The first gear of a small toy drive sits on the motor's shaft. Heights are taken from the motor's front face.

1. The shaft is 2 mm, with a straight knurl 2.05 mm across its crests from 1.8 mm up. The gear must not slip or creep on it.
2. It drives a greased PA6 wheel of 38 teeth, module 0.4, 20 degrees, profile shift -0.35, with its axis 10 mm away. That wheel lies 2.7 to 4.2 mm up.
3. Below it, the motor's boss ends at 1.6 mm. Above it, another wheel passes as low as 4.9 mm.
4. The motor runs at 8,000 rpm and stalls at 4 mN m.
5. We need 20,000 a year.

At 10 mm centres and module 0.4, a wheel of 38 teeth leaves 12 for the pinion. Twelve teeth at 20 degrees are undercut unless they are shifted by at least 0.30. A shift of +0.35 clears that and matches the wheel's -0.35.

At stall the teeth carry 4 / 2.4 = 1.7 N over the wheel's 1.5 mm, so 1.7 / (1.5 x 0.4 x 0.25) = 11 MPa. Moulded acetal bears that easily, and runs well on PA6.

The bore is 1.96 mm, so the knurl's crests bite into it. There is 1.06 mm of wall between bore and tooth root to hold the press.

The pinion is 2.2 mm long and sits from 2.2 to 4.4 mm up. It covers the whole wheel, stays 0.5 mm under the next one, and leaves 0.6 mm over the boss so that the stub of its gate can't rub.

The model, in FreeCAD:

```python
"""Motor pinion. Its lower end lies on z = 0, which is 2.2 mm above the motor's front face."""

import math
import FreeCAD as App
import Part
from FreeCAD import Vector

FINE, COARSE, SHIFT, BACKLASH = 0.4, 0.5, 0.35, 0.06  # modules, profile shift, thinning of each tooth
STAGES = [(12, 38, FINE), (12, 40, FINE), (12, 40, FINE), (12, 44, COARSE)]  # pinion, wheel, module
DC_MOTOR_SHAFT = 2  # shaft diameter, round
PINION_BORE = DC_MOTOR_SHAFT - 0.04
PINION_L = 2.2


def polar(radius, degrees):
    angle = math.radians(degrees)
    return Vector(radius * math.cos(angle), radius * math.sin(angle), 0)


def tip_radius(teeth, module, shift):
    return module * (teeth / 2 + 1 + shift)


def gear(teeth, module, shift):
    """Involute teeth of 20 degrees, one of them on +x."""
    pressure, pitch = math.radians(20), module * teeth / 2
    base, root, tip = pitch * math.cos(pressure), pitch + module * (shift - 1.25), tip_radius(teeth, module, shift) - 0.04

    def half_tooth(radius):
        rolled = math.acos(min(base / radius, 1))
        thick = module * (math.pi / 2 + 2 * shift * math.tan(pressure)) - BACKLASH
        return math.degrees(thick / (2 * pitch) + math.tan(pressure) - pressure - math.tan(rolled) + rolled)

    start = max(base, root)
    radii = [start, start + 0.45 * (tip - start), tip]
    step = 360 / teeth
    half_foot = half_tooth(start)
    outline = []
    for i in range(teeth):
        middle = i * step
        rising = [polar(r, middle - half_tooth(r)) for r in radii]
        falling = [polar(r, middle + half_tooth(r)) for r in reversed(radii)]
        foot = polar(root, middle + half_foot)
        next_foot = polar(root, middle + step - half_foot)
        outline += [
            Part.LineSegment(polar(root, middle - half_foot), rising[0]).toShape(),
            Part.Arc(*rising).toShape(),
            Part.LineSegment(rising[-1], falling[0]).toShape(),
            Part.Arc(*falling).toShape(),
            Part.LineSegment(falling[-1], foot).toShape(),
            Part.Arc(foot, polar(root, middle + step / 2), next_foot).toShape(),
        ]
    return Part.Face(Part.Wire(outline))


def pinion_of(stage):
    return gear(STAGES[stage][0], STAGES[stage][2], SHIFT)


pinion = pinion_of(0).extrude(Vector(0, 0, PINION_L))
pinion = pinion.cut(Part.makeCylinder(PINION_BORE / 2, PINION_L + 2, Vector(0, 0, -1)))

result = pinion
Part.show(result)
```
